To lock a fan module in its bay, this pawl stands up through a 1.2 mm wide slot in the module's top into a 2 mm wide slot in the bay's roof, and sinks 2.6 mm with the plastic lever that carries it. With y measured up from the module's axis and z toward the aisle from the steel plate behind the lever, which is flat up to y 19, the roof's underside is at y 20.65 and its slot runs from z −0.5 to 4.5; the module's slot ends at z 5.9, and the lever's plastic, 3 mm thick, runs from z 0.25 to 10.75 and up to y 17.8. A locked module may be pulled with 100 N toward the aisle, and pushing it in must sink the pawl by itself; 50,000 are needed a year.

The load falls on a very small face, so this is steel: 0.8 mm stainless 304, blanked flat and tumbled. The tip at y 22.4 engages 1.75 mm and ends 0.85 mm below the roof when the lever is down. Less the 0.4 mm corner radius, the face bears 100 / (0.8 × 1.35) = 93 MPa, well under yield.

The face toward the aisle is square to the pull, so pulling doesn't drive the pawl down. The other side is a 36° ramp that the bay's edge rides up on insertion.

Above the lever the pawl widens back to z 0.25, so that steel meets the plate under load. Only about 0.2 mm of its rounded edge lies on the flat, so this seat needs a test. Lower down its back edge steps to z 1.5 and leaves 1.25 mm of plastic behind it. The foot reaches down to y 9, with two 1.5 mm holes for the plastic to lock through.

The part in CadQuery (millimetres):

```python
"""Pawl."""

from math import radians, tan
import cadquery as cq

LIP_H = 39.8
SLOT_L = 5.9
GUIDE_Y = 18.3
PAWL_T, PAWL_TIP, PAWL_FACE, PAWL_RAMP, PAWL_R = 0.8, 22.4, 4.3, 36, 0.4
PLAY = 0.25
PAWL_FOOT, ANCHOR_D, ANCHORS = 9, 1.5, ((3.6, 11.2), (3.6, 15))


def pawl_outline():
    """(z, y): a steep face toward the aisle and a ramp toward the bay."""
    roof, front = LIP_H / 2 - 0.2, SLOT_L - PLAY
    ramp = PAWL_TIP - (PAWL_FACE - 0.6 - PLAY) * tan(radians(PAWL_RAMP))
    return [(1.5, PAWL_FOOT), (front, PAWL_FOOT), (front, roof), (PAWL_FACE, roof), (PAWL_FACE, PAWL_TIP), (PAWL_FACE - 0.6, PAWL_TIP),
            (PLAY, ramp), (PLAY, GUIDE_Y + 0.1), (1.5, GUIDE_Y + 0.1)]


anchors = cq.Workplane("ZY").pushPoints(ANCHORS).circle(ANCHOR_D / 2).extrude(PAWL_T, both=True)

pawl = (
    cq.Workplane("ZY")
    .polyline(pawl_outline())
    .close()
    .extrude(PAWL_T / 2, both=True)
    .edges("|X")
    .fillet(PAWL_R)
    .cut(anchors)
)

result = pawl
```
